A hand-operated chuck on a welding positioner grips pipe and flanges with three jaws. This body guides the jaws and houses the scroll that moves them. Heights are above the table.

- Table: 500 mm across; ring groove 238 to 250 mm, 3.5 mm deep; M12 threads at 0°, 120° and 240° on 280 mm.
- Jaws at 60°, 180° and 300°: 26 mm wide, 185 mm long, side grooves 4 mm deep from 50 to 59 mm, teeth down to 41 mm. Noses work from 25 to 148 mm radius.
- Scroll: bore 350, outside 456 mm, from 23 to 45 mm; its levers reach 25 mm.
- Retaining ring under the scroll: bore 320.5 mm, six 6.6 mm holes on 335 mm, first at 30°.
- Open centre of at least 80 mm.
- 300 kg level; 3 kN outward on one jaw at 136 mm.
- Passes 300 A to the table, amid spatter.
- 300 a year.

Hub, face, rim and guides make one deep shape, so the body is sand-cast in iron, then turned and milled where parts run. Iron also carries the welding current.

- **Seat:** a lip 249.9 mm across and 3 mm deep centres it in the table's groove. The bore is 240 mm. M12 heads sink 13 mm into the face.
- **Scroll:** it turns on a 349.8 mm hub, under a ceiling at 45.1 mm. The 20 mm thick rim comes down to 33 mm. It shields the spiral and clears the levers by 8 mm.
- **Ways:** 26.1 mm wide, with tongues 8.9 mm high that overlap each jaw flank by 3.5 mm. The guides rise 7 mm above the 60 mm high face and so support the jaws above their grooves too.
- **Load:** 3 kN at 136 mm tips a jaw with 3 × 93 = 279 N m. On 50 mm pipe the jaw fills 90 mm of its way, so the tongues take at least 3.1 kN.

CAD program (CadQuery, mm):

```python
"""Chuck body."""

from math import cos, hypot, radians, sin, tan
import cadquery as cq

PITCH = {3: 0.5, 4: 0.7, 5: 0.8, 6: 1, 8: 1.25, 10: 1.5, 12: 1.75}
CLEAR = {3: 3.4, 4: 4.5, 5: 5.5, 6: 6.6, 8: 9, 10: 11, 12: 13.5}
RUN_PLAY = 0.05
EDGE_R = 0.3  # brushed onto the cut edges of pieces that are too large to tumble
REGISTER_D = 250
REGISTER_H = 3
CHUCK_D, CHUCK_BORE, CHUCK_H, CHUCK_RIM_Z, CHUCK_PCD = 500, 240, 60, 33, 280
CHUCK_FOOT_D, CHUCK_HUB_D, SCROLL_PLAY = 320, 350, 0.2
CHUCK_SINK_D, CHUCK_SINK, CHUCK_SINK_CHAMFER, CHUCK_CHAMFER = 20, 13, 0.5, 1
GUIDE_W, GUIDE_H, GUIDE_LEAN, GUIDE_FILLET = 60, 7, 8, 3
JAW_ANGLES = (60, 180, 300)
JAW_W = 26
JAW_GROOVE = (50, 59)
GUIDE_NECK = 19
SCROLL_D, SCROLL_Z, SCROLL_FACE, SPIRAL_TOP = 456, 23, 40.5, 45
POCKET_R, POCKET_TOP = SCROLL_D / 2 + 2, SPIRAL_TOP + 0.1
RETAINER_PCD = 335
RETAINER_THREAD_L = 12
RETAINER_TOP = SCROLL_Z - 0.1


def at_z(z):
    return cq.Workplane("XY", origin=(0, 0, z))


def core_d(d):
    return round(d - PITCH[d] + 0.01, 1)


def rims(body, d, *heights):
    """The circular edges of diameter d about z at these heights."""
    return body.edges("%CIRCLE").filter(
        lambda e: abs(e.radius() - d / 2) < 1e-3 and any(abs(e.arcCenter().z - z) < 1e-3 for z in heights)
    ).vals()


def guide_rib(top, start, length):
    """The raised guide along +x, blended into the chuck's face."""
    half = [(GUIDE_W, CHUCK_H - 1), (GUIDE_W, CHUCK_H)] + [
        (GUIDE_W / 2 + (CHUCK_H + GUIDE_H - z) * tan(radians(GUIDE_LEAN)), z) for z in (CHUCK_H, top)]
    return (
        cq.Workplane("YZ", origin=(start, 0, 0))
        .polyline(half + [(-y, z) for y, z in half[::-1]])
        .close()
        .extrude(length)
        .edges("|X")
        .edges(cq.selectors.BoxSelector(
            (start, 1 - GUIDE_W, CHUCK_H - 0.1), (start + length, GUIDE_W - 1, CHUCK_H + 0.1)))
        .fillet(GUIDE_FILLET)
    )


def guide_mouths(body):
    """The edges where the jaws' ways open into rim and bore."""
    def in_mouth(edge):
        spot = edge.positionAt(0.5)
        on_wall = any(abs(hypot(spot.x, spot.y) - d / 2) < 1e-3 for d in (CHUCK_D, CHUCK_BORE))
        if not on_wall or spot.z <= SCROLL_FACE - RUN_PLAY:
            return False
        for angle in JAW_ANGLES:
            c, s = cos(radians(angle)), sin(radians(angle))
            if spot.x * c + spot.y * s > 0 and abs(spot.y * c - spot.x * s) < JAW_W / 2 + 2 * RUN_PLAY:
                return True
        return False

    return body.edges().filter(in_mouth)


hub_r, wide, neck, top = (CHUCK_HUB_D - SCROLL_PLAY) / 2, JAW_W / 2 + RUN_PLAY, GUIDE_NECK / 2, CHUCK_H + GUIDE_H
low, high, lip = JAW_GROOVE[0] + RUN_PLAY, JAW_GROOVE[1] - RUN_PLAY, REGISTER_D - 2 * RUN_PLAY
way = [(wide, SCROLL_FACE), (wide, low), (neck, low), (neck, high), (wide, high), (wide, top)]

body = (
    cq.Workplane("XZ")
    .polyline([
        (CHUCK_BORE / 2, -REGISTER_H), (lip / 2, -REGISTER_H), (lip / 2, 0),
        (CHUCK_FOOT_D / 2, 0), (CHUCK_FOOT_D / 2, RETAINER_TOP), (hub_r, RETAINER_TOP), (hub_r, POCKET_TOP),
        (POCKET_R, POCKET_TOP), (POCKET_R, CHUCK_RIM_Z), (CHUCK_D / 2, CHUCK_RIM_Z), (CHUCK_D / 2, CHUCK_H),
        (CHUCK_BORE / 2, CHUCK_H)])
    .close()
    .revolve(360, (0, 0, 0), (0, 1, 0))
)
body = body.newObject(
    rims(body, CHUCK_D, CHUCK_RIM_Z) + rims(body, 2 * hub_r, RETAINER_TOP) + rims(body, CHUCK_FOOT_D, 0)
).chamfer(CHUCK_CHAMFER)
body = body.newObject(rims(body, lip, -REGISTER_H)).chamfer(0.5)

rib = guide_rib(top, CHUCK_BORE / 3, CHUCK_D / 2)
for angle in JAW_ANGLES:
    body = body.union(rib.rotate((0, 0, 0), (0, 0, 1), angle))
body = body.intersect(cq.Workplane("XY").circle(CHUCK_D / 2).circle(CHUCK_BORE / 2).extrude(top, both=True))

jaw_way = cq.Workplane("YZ").polyline(way + [(-y, z) for y, z in way[::-1]]).close().extrude(CHUCK_D)
for angle in JAW_ANGLES:
    body = body.cut(jaw_way.rotate((0, 0, 0), (0, 0, 1), angle))

body = body.newObject(
    rims(body, CHUCK_D, CHUCK_H) + rims(body, CHUCK_BORE, CHUCK_H) + body.edges(">Z").vals()
).chamfer(CHUCK_CHAMFER)
body = guide_mouths(body).fillet(EDGE_R)

body = (
    body.copyWorkplane(at_z(CHUCK_H))
    .polarArray(CHUCK_PCD / 2, 0, 360, 3)
    .cboreHole(CLEAR[12], CHUCK_SINK_D, CHUCK_SINK)
)
body = body.newObject(rims(body, CHUCK_SINK_D, CHUCK_H)).chamfer(CHUCK_SINK_CHAMFER)

# Blind threads, with the core hole three pitches deeper.
for d, depth in ((6, RETAINER_THREAD_L), (core_d(6), RETAINER_THREAD_L + 3 * PITCH[6])):
    body = body.cut(
        at_z(RETAINER_TOP).polarArray(RETAINER_PCD / 2, 30, 360, 6).circle(d / 2).extrude(depth)
    )

result = body
```
